- Sits between a skateboard's baseplate and the upper steering bushing, spreads the bushing's push and keeps it centred.
- Datum: the baseplate's face, around the kingpin.
- Kingpin: 9.53 mm across, with a band of splines 9.7 mm across that stays inside the baseplate.
- Bushing: soft, 25 mm across, edges chamfered by 0.5 mm, pressed against the washer and squeezed harder on one side whenever the rider leans.
- The arm's eye, 31 mm across, tips toward the baseplate; its edge comes to about 5.9 mm from the datum.
- Rain and wet grit.
- 100,000 needed each year.

A leaning rider pushes the bushing sideways as well as squeezing it, so a flat washer would let it creep off centre. This one has a rim.

It is stamped and cupped from 1.21 mm DC01 strip, which forms easily, and zinc plated against the wet. The pocket is 25.2 mm across, 0.1 mm a side over the bushing. The rim stands 3.2 mm from the baseplate, 2 mm of it above the pocket's floor. That holds the bushing's edge and still leaves over 2 mm to the eye when it tips fully.

The inside corner has a 1.3 mm radius, just over one thickness, so the strip bends without cracking. The 9.8 mm hole slides over the kingpin.

The part in CadQuery (millimetres):

```python
"""Large cup washer."""

import cadquery as cq

CUP_T, CUP_R, CUP_HOLE = 1.21, 1.3, 9.8
LARGE_CUP_H = 3.2
BARREL_D = 25
SEAT_PLAY = 0.2


def dish(d, corner, floor, rim):
    """The inside or the outside of a cup washer."""
    return (
        cq.Workplane("XY", origin=(0, 0, floor))
        .circle(d / 2)
        .extrude(rim - floor)
        .faces("<Z")
        .edges()
        .fillet(corner)
    )


seat_d = BARREL_D
height = LARGE_CUP_H

washer = (
    dish(seat_d + SEAT_PLAY + 2 * CUP_T, CUP_R + CUP_T, 0, height)
    .cut(dish(seat_d + SEAT_PLAY, CUP_R, CUP_T, height))
    .faces(">Z")
    .workplane()
    .hole(CUP_HOLE)
)

result = washer
```
